At each end of its travel a rolling gantry runs against a rubber buffer, and this piece holds that buffer on the floor rail against up to 3,230 N when the drive stalls. Measured from the face of the rail's web and from the rail's underside, the buffer (30 mm across, 30 mm long, M8 stud 10 mm long) has its axis 65.5 mm out and 37 mm up, parallel to the rail; the web is flat from 21 mm up and has 9 mm holes 37 mm up, 12 and 42 mm behind the buffer's seat. An 18 mm inductive sensor with 8 mm range passes overhead, facing down at 55 mm height and 56.5 mm out, and must find steel from the plane of the buffer's seat onward; with scale dust about, we need 800 a year.

One block has to hold the buffer and serve as the sensor's target. I saw it 60 mm long from 80 × 30 mm bright flat in S235, so only the two ends are cut and the drawn edge seats on the web.

The buffer's push acts 65.5 mm from the web: 3,230 × 65.5 = 212,000 Nmm, which tries to lift the buffer end off the rail. The block heels on its far edge, 48 and 18 mm from the two screws. The nearer one then pulls 212,000 × 48 / (48² + 18²) = 3,900 N, which an M8 bears easily.

The 30 mm height puts the top 52 mm up, 3 mm under the sensor and well within its range, while the bottom clears the fillet at the web's foot. At 80 mm the bar reaches under the whole sensor and backs the buffer to within 0.5 mm of its rim. All three M8 threads are 12 mm deep.

The part in FreeCAD (millimetres):

```python
"""Stop dog; x = 0 is the web's face, y = 0 the buffer's seat, and z = 0 lies 37 mm above the rail's underside."""

import math
import FreeCAD as App
import Part
from FreeCAD import Vector

RIGHT = Vector(1, 0, 0)
BACK = Vector(0, 1, 0)
PITCH = {3: 0.5, 4: 0.7, 5: 0.8, 6: 1, 8: 1.25, 10: 1.5, 12: 1.75, 16: 2}
RAIL_WEB = 11
STRIKER_X = 71
DOG_BAR = (80, 30)
DOG_LENGTH = 60
DOG_HOLES = (12, 42)


def drill(shape, d, starts, way, depth):
    for start in starts:
        shape = shape.cut(Part.makeCylinder(d / 2, depth, Vector(*start), way))
    return shape


def tap_drill(size):
    return math.floor(10 * (size - PITCH[size]) + 0.55) / 10


def tapped(shape, size, starts, way, depth):
    """A blind thread; its core hole runs three pitches further."""
    shape = drill(shape, tap_drill(size), starts, way, depth + 3 * PITCH[size])
    return drill(shape, size, starts, way, depth)


dog = Part.makeBox(DOG_BAR[0], DOG_LENGTH, DOG_BAR[1], Vector(0, 0, -DOG_BAR[1] / 2))
dog = tapped(dog, 8, [(0, y, 0) for y in DOG_HOLES], RIGHT, 12)
dog = tapped(dog, 8, [(STRIKER_X - RAIL_WEB / 2, 0, 0)], BACK, 12)

result = dog
Part.show(result)
```
